Dirty water leaves a robot's squeegee through a slot in a steel plate, and has to get from there into a round hose.

Datum: the plate's top, at the hose's upright axis.

- Slot: 40 mm across the robot and 8 along it, its middle 5.5 mm behind the axis.
- The plate has M4 threads 35 mm to the left and right of the axis.
- Hose: a soft cuff of 25 mm bore, 26 long, tightened by a worm clip.
- Suction of up to 16 kPa; no air may leak in at the plate.
- The passage should not be tighter than the slot.
- It rides up and down with the squeegee. Stay within 60 mm above the plate.
- Wet grit and detergent. 2,000 a year.

The job is a smooth change from a flat slot to a round pipe, which is easy to mould and awkward to fabricate. I mould it in ABS with 2.2 mm walls.

The foot is a rounded oblong, 26.6 × 56, so the whole slot opens inside it although it sits off the axis. Over the next 18 mm the walls draw in to a spigot of 25.7 mm, slightly larger than the cuff, so the hose grips before the clip is tightened. The total height is 44 mm. At its narrowest the bore is 20.8 mm, or 338 mm², against 309 for the slot.

The inside narrows all the way up, so one core draws out from below. Two ears, 2.5 mm thick, take the M4 screws. The foot is flat and is bedded in a bead of sealant.

The model, in FreeCAD:

```python
"""Suction shoe, drawn where it sits in the robot: the plate's top at the hose's axis is (246, 0, 40); +x points to the rear, -y to the left."""

import math
import FreeCAD as App
import Part
from FreeCAD import Vector

PLATE = 3
HANGER_Z = (37, 37 + PLATE)
SHOE_X = 246
SHOE_SIZE = (26.6, 56)
SHOE_TOP = 84
SHOE_EARS = 35
HOSE_BORE = 25
HOSE_GRIP = 0.7
CLEAR = {3: 3.4, 3.5: 4.2, 4: 4.5, 5: 5.5, 8: 9, 10: 10.5, 12: 12.5}


def oblong(u0, u1, v0, v1, radius, z):
    r, d = radius, radius * (1 - math.sqrt(0.5))
    curves = [
        Part.Arc(Vector(u0, v0 + r, z), Vector(u0 + d, v0 + d, z), Vector(u0 + r, v0, z)),
        Part.LineSegment(Vector(u0 + r, v0, z), Vector(u1 - r, v0, z)),
        Part.Arc(Vector(u1 - r, v0, z), Vector(u1 - d, v0 + d, z), Vector(u1, v0 + r, z)),
        Part.LineSegment(Vector(u1, v0 + r, z), Vector(u1, v1 - r, z)),
        Part.Arc(Vector(u1, v1 - r, z), Vector(u1 - d, v1 - d, z), Vector(u1 - r, v1, z)),
        Part.LineSegment(Vector(u1 - r, v1, z), Vector(u0 + r, v1, z)),
        Part.Arc(Vector(u0 + r, v1, z), Vector(u0 + d, v1 - d, z), Vector(u0, v1 - r, z)),
        Part.LineSegment(Vector(u0, v1 - r, z), Vector(u0, v0 + r, z)),
    ]
    return Part.Wire([curve.toShape() for curve in curves])


def shoe_plan(inset, z):
    return oblong(SHOE_X - SHOE_SIZE[0] / 2 + inset, SHOE_X + SHOE_SIZE[0] / 2 - inset, inset - SHOE_SIZE[1] / 2, SHOE_SIZE[1] / 2 - inset, 12 - inset, z)


def round_at(r, z):
    return oblong(SHOE_X - r, SHOE_X + r, -r, r, r - 0.05, z)


def shoe_body(inset=0):
    foot, neck, r = HANGER_Z[1], SHOE_TOP - 22, (HOSE_BORE + HOSE_GRIP) / 2 - inset
    over = 1 if inset else 0
    levels = [
        shoe_plan(inset, foot - over),
        shoe_plan(inset + 0.1, foot + 4 - inset / 3),
        round_at(r, neck - inset / 3),
        round_at(r - 0.27, SHOE_TOP + over),
    ]
    return Part.makeLoft(levels, True, True)


ears = Part.Face(oblong(SHOE_X - 6, SHOE_X + 6, -SHOE_EARS - 6, SHOE_EARS + 6, 5.5, HANGER_Z[1])).extrude(Vector(0, 0, 2.5))
shoe = shoe_body().fuse(ears).removeSplitter()
shoe = shoe.cut(shoe_body(2.2))
for y in (-SHOE_EARS, SHOE_EARS):
    shoe = shoe.cut(Part.makeCylinder(CLEAR[4] / 2, 7, Vector(SHOE_X, y, HANGER_Z[1] + 2.5), Vector(0, 0, -1)))

result = shoe.removeSplitter()
Part.show(result)
```
